This part backs the thin end skin of a mobile robot where a rubber switch bumper is stuck on outside.

- Stands on the robot's steel floor plate, whose top is the datum. The plate's end is straight for 460 mm, then rounds off.
- Skin: 2 mm aluminium; its inner face is flush with the plate's end. Nothing may push it outwards.
- Bumper: from 8 to 28 mm above the datum.
- The bumper's 4 mm lead comes through the skin 18 mm above the datum, 100 mm to one side of the middle.
- Load: the robot pushing against a wall with 700 N, perhaps on a short length of bumper.
- One at each end of the robot, 40 a year.

A plain upright strip is enough: 456 × 28 × 6 mm of laser-cut S235, welded to the floor plate. It fills the straight part of the end and reaches the bumper's top edge. The weld goes on the inner side only, so that no bead holds the skin off.

If the 700 N land on 60 mm of length, 18 mm above the weld, the stress in the strip is 700 × 18/(60 × 6²/6) = 35 MPa. The weld is the weaker section, since the push bends it open at its root: with a throat of 4 mm it sees 700 × 18/(60 × 4²/6) = 79 MPa, which it bears. It runs the full length with that throat.

The lead needs a way through. A notch 30 wide and 22 deep, open at the top, lets it drop in with its plug on. There are two notches, 100 mm to each side of the middle, so the strip fits whichever face is turned outwards.

The model, in build123d:

```python
"""Bumper bar. Backs the skin behind the bumper. Either notch passes the bumper's lead.
Drawn lying flat: y is the height above the floor plate's top, z the thickness. SHELL_Z (the skin's lower edge) and FLOOR_Z (the plate's top) count from the ground."""

from build123d import *

SHELL_Z = 58
BUMPER_H = 20
BUMPER_LEAD_X = 100
FLOOR_Z = 50
HEAVY_T = 6
BUMPER_BAR_L, BUMPER_BAR_NOTCH = 456, (30, 22)
SIDES = (-1, 1)


def slab(width, length, low, high, corner=0.0, at=(0, 0), mode=Mode.ADD, plane=Plane.XY):
    """A block with rounded corners, between two heights over a plane."""
    with BuildSketch(plane.offset(low)) as outline:
        with Locations(at):
            RectangleRounded(width, length, corner) if corner else Rectangle(width, length)
    extrude(outline.sketch, high - low, mode=mode)


height = SHELL_Z + BUMPER_H - FLOOR_Z
with BuildPart() as bar:
    slab(BUMPER_BAR_L, height, 0, HEAVY_T, at=(0, height / 2))
    for side in SIDES:
        slab(BUMPER_BAR_NOTCH[0], 2 * BUMPER_BAR_NOTCH[1], 0, HEAVY_T, 4, (side * BUMPER_LEAD_X, height), Mode.SUBTRACT)

result = bar.part
```
